Three 12 V batteries stand in a row and must work as one. A conductor is needed to join their like terminals: two for each row and two rows in the robot, so four a year.

- The terminals are flat faces 12 mm across with M5 threads, 151 mm apart, and stand 2 mm proud of the cases.
- The row of opposite polarity runs parallel, 36 mm away.
- Each battery gives up to 30 A. All 90 A leaves by a cable lug under the screw at one end.
- A lined box wall is 15 mm in front of the terminals.
- The robot takes heavy knocks, and the battery acid's fumes attack bare metal.

Separate cables would put two lugs on the middle terminals and more joints to shake loose. One flat copper strip joins all three terminals with a screw each.

The strip is 12 mm wide, the same as the terminal faces, so 24 mm of air is left to the other polarity. At 2 mm thick its section is 24 mm². The span nearest the cable carries 60 A, or 2.5 A/mm². Where a screw hole narrows it to 13 mm² it is 4.6 A/mm², over a few millimetres only.

Three round 5.5 mm holes at 151 mm pitch would let neighbouring M5 screws sit only 0.5 mm off that pitch. This is too little, as battery cases of this size vary by about 1 mm in length, and a long one can put a screw out of reach of its hole. So only the middle hole is round. The two outer ones are slots along the strip, 5.5 mm wide and 7.5 mm long, which allow 1.5 mm and leave the 13 mm² section as it is. The ends run 8 mm past the middles of the slots, for a total of 318 mm, and the corners are rounded to 2 mm. The strip is laser-cut from sheet and tinned, which keeps the contact faces from corroding.

CAD program (FreeCAD, mm):

```python
"""Bus bar. Joins like poles of a box's three batteries."""

import FreeCAD as App
import Part
from FreeCAD import Vector

Z = Vector(0, 0, 1)
CLEAR = {3: 3.4, 4: 4.5, 5: 5.5, 6: 6.6, 8: 9}  # clearance holes
BATTERY = (151, 94, 65)  # 12 V 7 Ah, lying on its side
BUS_W, BUS_T, BUS_END = 12, 2, 8
BUS_SLOT = 7.5  # length of the outer holes, as battery cases vary by about 1 mm
BATTERY_XS = [k * BATTERY[0] for k in (-1, 0, 1)]


def span(size, middle=0):
    return middle - size / 2, middle + size / 2


def rectangle(xs, ys):
    return [(xs[0], ys[0]), (xs[1], ys[0]), (xs[1], ys[1]), (xs[0], ys[1])]


def slot(x, y, length, width):
    r = width / 2
    x0, x1 = span(length - width, x)
    edges = [
        Part.LineSegment(Vector(x0, y - r, 0), Vector(x1, y - r, 0)),
        Part.Arc(Vector(x1, y - r, 0), Vector(x1 + r, y, 0), Vector(x1, y + r, 0)),
        Part.LineSegment(Vector(x1, y + r, 0), Vector(x0, y + r, 0)),
        Part.Arc(Vector(x0, y + r, 0), Vector(x0 - r, y, 0), Vector(x0, y - r, 0)),
    ]
    return Part.Face(Part.Wire([e.toShape() for e in edges]))


corners = rectangle(span(2 * (BATTERY[0] + BUS_END)), span(BUS_W))
radius = 2
thickness = BUS_T
holes = [(CLEAR[5], [(0, 0)])]
slots = [(x, 0) for x in BATTERY_XS if x]  # the two outer terminals

outline = Part.makePolygon([Vector(x, y, 0) for x, y in corners + corners[:1]])
plate = Part.Face(outline).extrude(Z * thickness)
upright = [e for e in plate.Edges if abs(e.CenterOfMass.z - thickness / 2) < 1e-6]
plate = plate.makeFillet(radius, upright)

cutters = [
    Part.makeCylinder(d / 2, thickness, Vector(x, y, 0))
    for d, places in holes
    for x, y in places
]
cutters += [slot(x, y, BUS_SLOT, CLEAR[5]).extrude(Z * thickness) for x, y in slots]

result = plate.cut(cutters)
Part.show(result)
```
